A ball screw's thrust bearing must be kept in its housing against 1,550 N, with the clamping force well above that so that the ring never lifts. Taking the outer ring's exposed face as datum, the ring is 30 mm across, the turning inner ring inside it is 18 mm across, and a turning nose 16 mm across passes through the middle and widens, 5.7 mm above the datum, into a collar 31 mm across; the motor flange lies 7.2 mm above, and nothing, including button heads 1.65 mm high, may touch it. The housing gives a recess 36 mm across with four notches 8 mm wide, and M3 threads in them on a 43 mm circle at 45, 117, 225 and 333°, its floor 0.25 mm below the datum; 3,000 a year.

Screw heads and flange leave 7.2 − 1.65 = 5.55 mm, so the plate is 5 mm thick. The collar then turns 5.7 − 5 = 0.7 mm above it.

Four M3 screws at 0.7 Nm give about 1,170 N each, 4.7 kN together, three times the thrust. Each pulls about 6.8 mm outside the ring's contact edge. Counting only the 7.6 mm lug, the bending stress is 1,170 × 6.8 / (7.6 × 5²/6) = 250 MPa. S355 carries that; a 4 mm plate would reach 390 MPa on the same sum.

The outline is flat, so it is laser-cut, and the four 3.4 mm holes are drilled. It follows recess and notches with 0.2 mm of play. The 21 mm bore clears the inner ring by 1.5 mm and the nose by 2.5 mm all round, yet still covers most of the outer ring's face.

CAD program (build123d, mm):

```python
"""Bearing retainer."""

from build123d import *

CLEAR = {3: 3.4, 4: 4.5}
RECESS_D = 36
LUG_PCD, NOTCH_D = 43, 8
LUG_ANGLES = (45, 117, 225, 333)  # between the motor's screws
RETAINER_T, RETAINER_BORE, RETAINER_PLAY = 5, 21, 0.2


def lugs(diameter):
    """Places on a circle, one for each of the retainer's lugs, with X pointing outward."""
    return [Rot(0, 0, angle) * Pos(diameter / 2, 0) for angle in LUG_ANGLES]


def retainer_outline():
    with BuildSketch() as outline:
        Circle(RECESS_D / 2 - RETAINER_PLAY)
        with Locations(*lugs(LUG_PCD / 2)):
            SlotCenterToCenter(LUG_PCD / 2, NOTCH_D - 2 * RETAINER_PLAY)
        fillet([v for v in outline.vertices() if abs(Vector(v).length - RECESS_D / 2 + RETAINER_PLAY) < 1e-6 and abs(v.Y) > 1e-6], 0.4)
    return outline.sketch


outline = retainer_outline()
with BuildPart() as retainer:
    extrude(outline, amount=RETAINER_T)
    Hole(RETAINER_BORE / 2)
    with Locations(*lugs(LUG_PCD)):
        Hole(CLEAR[3] / 2)

result = retainer.part
```
